This is the horizontal bar of a lifting carriage. It holds a lanyard hook near each end and a sliding fixture on each side. Twelve a year, indoors, handled daily.

X is from the bar's middle, heights from its centre line.

1. It passes through a channel 60.4 mm high and 40.2 deep in a 110 mm wide block at its middle.
2. Two M8 screws at X ±75 draw its front face against the carriage.
3. Hooks sit on top, each with M5 screws at X 459 and 474, left and right. A lanyard pulls with up to 100 N in any direction at X 523.
4. Guide strips lie on the front face out to X 548, with M3 screws at 290, 410 and 530, 21 mm above centre, both sides.
5. A cable arm is fixed to the front at X 122 by M5 screws 7.5 mm above and below centre.
6. The lift carries the bar, so it should be light.

The channel fixes the outside at 60 × 40 mm, and weight rules out a solid bar. Extruded 6063-T6 tube with 3 mm walls is a stock section. It needs sawing to 1,130 mm, drilling and tapping. Extruded sides can come about half a millimetre over size, though, and the channel leaves only 0.4 mm in height and 0.2 in depth. So measure the tube first: if it is over 60.3 × 40.1 mm, mill its top and back down to that between X -60 and 60.

A lanyard at X 523 bends the bar about the M8 screw at 75: 100 N × 448 mm = 45 N m. Pulled up, that gives 5 MPa; pulled sideways, across the screw holes, about 7.

The M8 screws would crush a hollow tube. Their holes are 9 mm in front and 12.5 at the back, so a 12 mm sleeve can go in and bear on the inside of the front wall.

The M5 holes are plain, since 3 mm of aluminium holds few threads. Tapped bars slide in through the open ends to take the screws. The lightly loaded M3 screws thread into the wall. Both cut ends are broken by 0.3 mm.

The model, in CadQuery:

```python
"""Crossbar. Its front face is at y = 0."""

import cadquery as cq

SLEEVE_HOLE = 12.5
BAR = (1130, 40, 60)
BAR_WALL, BAR_BOLTS = 3, 75
GUIDE_STRIP = (158, 548, 18, 4)
STRIP_SCREWS = (290, 410, 530)
NUT_BAR_PITCH = 15
HOOK_SCREWS = (459, 459 + NUT_BAR_PITCH)
CHAIN_ARM_SCREWS = [(122, s * NUT_BAR_PITCH / 2) for s in (-1, 1)]
BOTH = (-1, 1)
CLEAR = {3: 3.4, 4: 4.5, 5: 5.5, 6: 6.6, 8: 9, 10: 11, 12: 13.5}
EDGE_BREAK = 0.3


def holes(plane, points, d, depth):
    return plane.pushPoints(points).circle(d / 2).extrude(-depth)


def sleeved(points, depth):
    """Bolt holes through a tube. The sleeve goes in through the far wall and bears on the inside of the near one."""
    bolts = holes(cq.Workplane("XZ"), points, CLEAR[8], depth)
    sleeves = holes(cq.Workplane("XZ", origin=(0, depth / 2, 0)), points, SLEEVE_HOLE, depth / 2)
    return bolts.union(sleeves)


STRIP_Z = BAR[2] / 2 - GUIDE_STRIP[2] / 2

length, deep, high = BAR
front = cq.Workplane("XZ")
top = cq.Workplane("XY", origin=(0, deep / 2, high / 2))

result = (
    cq.Workplane("YZ", origin=(-length / 2, deep / 2, 0))
    .rect(deep, high)
    .rect(deep - 2 * BAR_WALL, high - 2 * BAR_WALL)
    .extrude(length)
    .faces("<X or >X")
    .edges()
    .chamfer(EDGE_BREAK)
    .cut(sleeved([(s * BAR_BOLTS, 0) for s in BOTH], deep))
    .cut(holes(front, [(s * x, STRIP_Z) for s in BOTH for x in STRIP_SCREWS], 3, BAR_WALL))
    .cut(holes(front, CHAIN_ARM_SCREWS, CLEAR[5], BAR_WALL))
    .cut(holes(top, [(s * x, 0) for s in BOTH for x in HOOK_SCREWS], CLEAR[5], BAR_WALL))
)
```
